Each side of the chassis needs a fixed pivot for the mower's tilting head. On the left a belt-driven shaft runs through the same axis, so that pivot must also house its bearing. One design for both sides, 400 a year.

Datum is the wall's inner face, outward positive. The wall is 4 thick, with a 51 hole. A ring outside it, 10 thick, is bored 50 and has four M8 threads on a 90 circle, reached from inside. The head's bush, bore 50, covers 17 to 48 and loads the pivot with 4.5 kN. The shaft is 30, in a sleeve of 35. Its bearing, 62 by 16, has its inner end at -25 and carries about 1.5 kN; it must be free to move 1.5 outward. A pulley of 132 diameter begins at -28. The pivot goes in last, from inside, with the head already in place.

Because it goes in from inside, it becomes a flanged hollow spigot, turned from C45 bar, drilled and blackened. The spigot is 49.75 and 48 long, so it supports the bush over its full length and still slides in by hand. The bore of 37 passes the 35 sleeve. The head's load acts 18.5 outside the ring: 4,500 x 18.5 = 83,000 N mm on 8,400 mm3 is 10 MPa.

The flange is 110 by 10 with four 9 mm holes for the M8 screws. Behind it a boss, 72 across and 15 long, ends at -25. The bearing's seat is 62 and 17.5 deep, which leaves the 1.5 of float. Behind the seat a recess of 52 keeps the inner ring clear. The boss ends 3 short of the pulley. On the right the seat stays empty, which is cheaper than a second drawing.

The model, in CadQuery:

```python
"""Trunnion. Bolted inside the cheek: the head turns on its spigot, and the countershaft's inner bearing floats in its boss (H7)."""

import cadquery as cq

LEAD = 1  # lead-in chamfer of seats, spigots and shaft ends
CLEAR = {4: 4.5, 5: 5.5, 6: 6.6, 8: 9, 10: 11, 12: 13}  # clearance holes, ISO 273
TRUNNION_D, TRUNNION_PCD, TRUNNION_FLANGE, TRUNNION_BOSS, TRUNNION_L = 50, 90, (110, 10), (72, 15), 48
PIVOT_PLAY = 0.25
SHAFT_BEARING = (30, 62, 16)
SHAFT_FLOAT = 1.5


def turned(*profile):
    """A piece turned about z from its corners (diameter, z)."""
    return (
        cq.Workplane("XZ")
        .polyline([(diameter / 2, z) for diameter, z in profile])
        .close()
        .revolve(360, (0, 0), (0, 1))
    )


(flange_d, flange_t), (boss_d, boss_l) = TRUNNION_FLANGE, TRUNNION_BOSS
seat, depth = SHAFT_BEARING[1], SHAFT_BEARING[2] + SHAFT_FLOAT
back, d = -flange_t - boss_l, TRUNNION_D - PIVOT_PLAY

body = turned((37, TRUNNION_L), (37, back + depth + 2), (52, back + depth + 2), (52, back + depth), (seat, back + depth), (seat, back + LEAD / 2), (seat + LEAD, back), (boss_d, back), (boss_d, -flange_t),
              (flange_d, -flange_t), (flange_d, 0), (d, 0), (d, TRUNNION_L - LEAD), (d - 2 * LEAD, TRUNNION_L))
holes = (
    cq.Workplane("XY")
    .polarArray(TRUNNION_PCD / 2, 45, 360, 4)
    .circle(CLEAR[8] / 2)
    .extrude(-flange_t)
)

result = body.cut(holes)
```
